This is the moving part of a magnet-held trip actuator. All lengths run upward from the face of the pole seat on which it rests.

The seat is 11 mm in diameter. A compression spring round it, 11.8 mm inside and 14.6 mm outside, pushes the plunger up with about 52 N. A magnet below holds it down through the seat until a coil cancels the flux. The coil's bobbin has a 15.2 mm bore.

At 21 mm is the underside of a steel yoke, 4 mm thick, with a 12 mm hole. The lever to be struck is at 40.1 mm; leave 1.5 mm of free run. The full stroke is 8.5 mm and ends softly, on a bought rubber ring of 11.5 mm bore and 1.5 mm section. A blade pushes the plunger back with up to 70 N. We make 2,000 a year.

The magnet's flux has to pass through this piece, so it is mild steel: S235, turned from bar and faced at both ends. A flat lower face matters most, since any air gap at the seat weakens the hold.

The head is 14.8 mm in diameter. It covers the whole spring and slides in the bobbin with 0.4 mm of play. The stem is 11.8 mm and runs in the yoke's 12 mm hole, so the two diameters guide the plunger at both ends.

The head's length follows from the stroke: 21 − 8.5 − 1.5 = 11 mm. Its shoulder carries the rubber ring, which grips the stem by 0.3 mm and lands on the yoke. The stem adds 27.6 mm, for 38.6 mm in all. That leaves the 1.5 mm of free run in which the plunger gathers speed before it strikes the lever.

The part in build123d (millimetres):

```python
"""Plunger."""

from math import radians, tan
from build123d import *

DRAFT = 0.6
AXIS = Vector(214, 69)
OPEN = 17
SQUARE = 25
CARRIER_WALL = 6
CARRIER_TOP = 19.5


def turned(point, angle):
    return Vector(point).rotate(Axis.Z, angle)


SHAFT = 12
BLADE_T = 0.8
BLADE_L = 33
BLADE_BEND = 4
BLADE_AT, BLADE_WAY = AXIS + turned((SQUARE / 2 * (tan(radians(DRAFT)) - 1) - CARRIER_WALL, 0), OPEN), OPEN + 90 - DRAFT
PLUNGER_Z = round((BLADE_AT + turned(turned((BLADE_L, BLADE_T), BLADE_BEND) + (CARRIER_TOP, 0), BLADE_WAY)).X - 0.05, 1)
YOKE_Z = 111
PLUG_L = 5
MAGNET_T = 2
SEAT_L = 22
PLUNGER_L = 11
CUT = Mode.SUBTRACT
PLUNGER_FROM = YOKE_Z + PLUG_L + MAGNET_T + SEAT_L
PLUNGER = [(14.8, PLUNGER_L), (SHAFT - 0.2, PLUNGER_Z - PLUNGER_FROM - PLUNGER_L)]
steps = PLUNGER
bore = 0
start = 0

with BuildPart() as part:
    for d, length in steps:
        with BuildSketch(Plane.XY.offset(start)):
            Circle(d / 2)
            if bore:
                Circle(bore / 2, mode=CUT)
        extrude(amount=length)
        start += length

result = part.part
```
